Design the cover of a cable junction box that rides on a robot's elbow and is opened for service. The box is of earthed aluminium, and 400 V motor leads run through it. The box's rim is 190 x 140 mm, with 4 mm corners and M4 threads at (±88, ±63) from its middle. On the rim lies a sponge seal, 5 mm wide along the sides and 3 mm thick, which 2 mm spacers round the screws let down to 2 mm. It pushes back with about 35 kPa and must stay squeezed by at least a quarter everywhere. The arm lifts the box in every cycle, so weight counts. Forty a year.

Stiffness between the screws decides the thickness. The seal pushes with 0.035 MPa x 5 mm = 0.17 N/mm along a span of 176 mm. If half the lid's width, 70 mm, acts as a beam, a 3.04 mm aluminium sheet bows by about 0.19 mm. The seal is then 2.19 mm thick at mid-span and still squeezed by 27 per cent. A 1.9 mm sheet would bow four times as much and let the seal go slack.

The lid stays flat: a folded rim would stiffen it, but it would need a brake and closed corners. It is laser-cut from 5052, tumbled to take off the edges, and powder-coated. A coat all over would part the lid from the box's earth, and a chafed motor lead could then make it live. So a 9 mm circle round each hole is masked on the top face before coating: the 7 mm screw heads bear on bare metal there, and the screws earth the lid through the box's threads. The outline matches the box, corners included, so that nothing stands out to catch a sleeve. The four holes are 4.5 mm for M4.

The part in CadQuery (millimetres):

```python
"""Box lid."""

import cadquery as cq

CLEAR = {3: 3.4, 4: 4.5, 5: 5.5, 6: 6.6, 8: 9, 10: 11, 12: 14, 16: 18}
BOX_SIZE = (190, 140, 75)
LID_SHEET = 3.04

LID_SCREWS = (BOX_SIZE[0] - 14, BOX_SIZE[1] - 14)
# Powder-coated, but for a masked circle of 9 round each hole on the top face: the screw heads earth the lid there
result = (
    cq.Workplane("XY")
    .box(BOX_SIZE[0], BOX_SIZE[1], LID_SHEET, centered=(True, True, False))
    .edges("|Z")
    .fillet(4)
    .faces(">Z")
    .workplane(origin=(0, 0, LID_SHEET))
    .rect(*LID_SCREWS, forConstruction=True)
    .vertices()
    .hole(CLEAR[4])
)
```
